For 100,000 servos a year we need the wheel that brings 0.65 N m at stall to the last pinion of the gear train. Taking the shoulder of that pinion as height 0, the wheel sits on the pinion's 13-tooth end (module 0.4, shift +0.4, hardened, ground down to 5.2 mm over the tips and 2 mm long), and is driven at 9 mm centres by a 12-tooth, module 0.3 pinion, shifted +0.4, whose teeth run from -0.3 to 2.25. The output gear turns 0.3 mm below, a housing boss lies at 2.4, and a 6.8 mm collar stands 11 mm from the axis; all is greased.

Centres of 9 mm and 12 teeth on the driver give 48 teeth, 14.8 mm over the tips, which pass the collar by 0.2 mm. The tooth force is 0.65 / 0.0072 = 90 N. Over a face of 2 mm at module 0.3 that is about 500 MPa at the root, too much for brass, so the wheel is hobbed in 42CrMo4 and hardened.

It is a flat disc as thick as the pinion's end is long, which leaves 0.4 mm to the boss. The hole is broached with 13 teeth to match that end, so the torque passes from tooth to tooth.

Both parts are hard and neither will give, so the press is kept to the pinion's ground tips, at 0.02 mm on the diameter, while the flanks fit size to size. The teeth of the hole stop 0.14 mm short of the pinion's roots, clear of the fillets that the hob leaves there.

CAD program (FreeCAD, mm):

```python
"""Wheel C."""

import math
import FreeCAD as App
import Part
from FreeCAD import Vector

STAGE_3 = (0.3, 12, 48)  # gear B to gear C
STAGE_4 = (0.4, 13, 42)  # gear C to the output
PRESSURE_ANGLE, SHIFT, BACKLASH = 20, 0.4, 0.02  # pinions are shifted out, wheels in
C_FACE = 2
C_STUB_D = 5.2
STUB_PRESS = 0.02
C_FLANK_PRESS = 0  # wheel C is as hard as its pinion, so it grips only the ground tips of the stub
SOCKET_CLEAR = 0.35  # in modules: the teeth of a socket stop short of the stub's hobbed root fillets


def tip_diameter(module, teeth, shift):
    return module * (teeth + 2 + 2 * shift)


def root_diameter(module, teeth, shift):
    return module * (teeth - 2.5 + 2 * shift)


def tooth_outline(module, teeth, shift, tip_d=None, root_d=None, thinner=0):
    """Involute teeth, the first on +X; tip_d tops them, root_d raises their roots, and thinner takes a press fit off their flanks."""
    alpha = math.radians(PRESSURE_ANGLE)
    base = module * teeth * math.cos(alpha) / 2
    tip = (tip_d or tip_diameter(module, teeth, shift)) / 2
    root = (root_d or root_diameter(module, teeth, shift)) / 2
    foot = max(base, root)
    thickness = module * (math.pi / 2 + 2 * shift * math.tan(alpha)) - BACKLASH - thinner

    def polar(radius, turn):
        return Vector(radius * math.cos(turn), radius * math.sin(turn), 0)

    def flank(radius, middle, side):
        roll = math.acos(min(base / radius, 1))
        turn = middle + side * (thickness / (module * teeth) + math.tan(alpha) - alpha - math.tan(roll) + roll)
        return polar(radius, turn)

    pitch = 2 * math.pi / teeth
    edges = []
    for middle in (k * pitch for k in range(teeth)):
        if root < foot:
            edges.append(Part.LineSegment(flank(root, middle, -1), flank(foot, middle, -1)).toShape())
        edges.append(Part.Arc(*(flank(r, middle, -1) for r in (foot, (foot + tip) / 2, tip))).toShape())
        edges.append(Part.Arc(flank(tip, middle, -1), polar(tip, middle), flank(tip, middle, 1)).toShape())
        edges.append(Part.Arc(*(flank(r, middle, 1) for r in (tip, (foot + tip) / 2, foot))).toShape())
        if root < foot:
            edges.append(Part.LineSegment(flank(foot, middle, 1), flank(root, middle, 1)).toShape())
        edges.append(
            Part.Arc(flank(root, middle, 1), polar(root, middle + pitch / 2), flank(root, middle + pitch, -1)).toShape()
        )
    return Part.Face(Part.Wire(edges))


def socket_bore(stage):
    return root_diameter(stage[0], stage[1], SHIFT) + 2 * SOCKET_CLEAR * stage[0]


def socket_outline(stage, stub_d, flank_press=STUB_PRESS):
    """The toothed hole in a wheel that the stub of its pinion is pressed into."""
    return tooth_outline(stage[0], stage[1], SHIFT, stub_d - STUB_PRESS, socket_bore(stage), flank_press)


def make_wheel_c():
    wheel = tooth_outline(STAGE_3[0], STAGE_3[2], -SHIFT).extrude(Vector(0, 0, C_FACE))
    socket = socket_outline(STAGE_4, C_STUB_D, C_FLANK_PRESS).extrude(Vector(0, 0, C_FACE))
    return wheel.cut(socket)


result = make_wheel_c()
Part.show(result)
```
